At the end of its return stroke an air piston of 74 g lands on the flat floor of its cylinder. This part softens the landing. Datum: the piston's rear face.

- Seat in that face: 26 mm diameter, 1.5 mm deep, with a groove 26.9 mm across and 0.8 mm wide at its bottom.
- The piston must come to rest 0.5 mm from the floor, and metal must not meet.
- On the floor's centre a steel disc, 15.8 mm across, stands 1.2 mm proud. Air enters through a 1 mm hole centred 9.5 mm from the axis. Both must stay clear.
- That air should reach the whole piston from the start of the next stroke.
- Landing at up to 1 m/s, then 483 N steady.
- Oil, grease, 5 to 60 °C.
- No slides in the mould.
- 3,000 a year.

Seat depth and resting gap add up to a ring 2 mm thick, standing 0.5 mm proud. The 21.5 mm bore clears the steel disc, and also the air hole, whose far edge lies 10 mm from the axis.

Six vents, 2 mm wide and 0.6 mm deep, cross the landing face. Without them the resting ring would keep the entering air inside its bore. They leave 141 mm² of contact, so 483 N presses with 3.4 MPa. Polyurethane of 95 Shore A is stiff enough to carry that within the 0.5 mm and tough enough for repeated blows: 0.5 x 0.074 x 1² = 0.04 J each.

A lip 26.8 mm across and 0.7 mm high snaps into the seat's groove and holds the ring without glue. Lip and vents lie at opposite ends and neither forms an undercut, so a plain two-part mould makes them.

CAD program (build123d, mm):

```python
"""Damper. z = 0 is the seat's bottom, 1.5 mm inside the piston's rear face; z points to the cylinder's floor."""

from build123d import *

DAMPER_D, DAMPER_HOLE, DAMPER_L = 26, 21.5, 2
LIP_D, LIP_L = 26.8, 0.7
VENTS, VENT_W, VENT_DEPTH = 6, 2, 0.6

with BuildPart() as damper:
    for d, length in ((DAMPER_D, DAMPER_L), (LIP_D, LIP_L)):
        with BuildSketch():
            Circle(d / 2)
            Circle(DAMPER_HOLE / 2, mode=Mode.SUBTRACT)
        extrude(amount=length)
    with BuildSketch(Plane.XY.offset(DAMPER_L)):
        with PolarLocations(DAMPER_D / 2, VENTS):
            Rectangle(DAMPER_D / 2, VENT_W)
    extrude(amount=-VENT_DEPTH, mode=Mode.SUBTRACT)

result = damper.part
```
